An operator box hangs on a corner post of a machine's guard, and its far end, with the emergency stop, needs a support on the table; ten a year. The box's flat back stands upright, 15 mm in front of an M8 screw that comes up through the table and reaches 18.5 mm above it; an M6 screw comes through the back 45 mm above the table, in line with the M8 screw, and reaches in 8.5 mm. Someone may strike the stop button, and the support should take 250 N at the upper screw's height, pushing it away from the box.

A blow of 250 N at 45 mm tips the support with 11 N m. A solid block does this with no welding or bending, so I saw it from 30 mm square aluminium bar, 60 mm long.

Its screw stands in the middle, 15 mm from the edge that it tips over. The M8 screw then sees 250 x 45 / 15 = 750 N, which is little for its size. The same 15 mm brings the front face into line with the box's back, so the blow passes by contact and not through the M6 screw.

The M8 thread is 22 mm deep and the M6 thread 12 mm, so neither screw reaches the end of its thread. The two holes don't meet. One screw from below would let the block turn; the M6 screw holds it square to the box.

The part in build123d (millimetres):

```python
"""Operator box block."""

from functools import cache
from build123d import *

UP = (0, 0, 1)
RIGHT = (1, 0, 0)
CUT = Mode.SUBTRACT
PITCH = {3: 0.5, 4: 0.7, 5: 0.8, 6: 1, 8: 1.25, 10: 1.5, 16: 2}
PROFILE = 30
POST_THREADS = (22, 22)
BRACKET_HOLE = 45
HMI_BLOCK_HEIGHT = 60


def at(point, way=UP):
    """A place whose z points the given way."""
    return Plane(origin=point, z_dir=way).location


def both(size):
    return (-size / 2, size / 2)


def block(xs, ys, zs, mode=Mode.ADD):
    with Locations((sum(xs) / 2, sum(ys) / 2, sum(zs) / 2)):
        Box(abs(xs[1] - xs[0]), abs(ys[1] - ys[0]), abs(zs[1] - zs[0]), mode=mode)


def boss(spots, way, d, length, mode=Mode.ADD):
    with Locations(*[at(p, way) for p in spots]):
        Cylinder(d / 2, length, align=(Align.CENTER, Align.CENTER, Align.MIN), mode=mode)


def drilled(spots, way, d, depth):
    boss(spots, way, d, depth, CUT)


def tapped(spots, way, m, depth, pitch=None):
    """A blind thread, with its core hole three pitches deeper."""
    pitch = pitch or PITCH[m]
    drilled(spots, way, m, depth)
    drilled(spots, way, round(m - pitch + 0.01, 1), depth + 3 * pitch)


@cache
def make_operator_box_block():
    """It stands behind the buttons, and takes a blow on the emergency stop"""
    with BuildPart() as p:
        block(both(PROFILE), both(PROFILE), (0, HMI_BLOCK_HEIGHT))
        tapped([(0, 0, 0)], UP, 8, POST_THREADS[0])
        tapped([(-PROFILE / 2, 0, BRACKET_HOLE)], RIGHT, 6, 12)
    return p.part


result = make_operator_box_block()
```
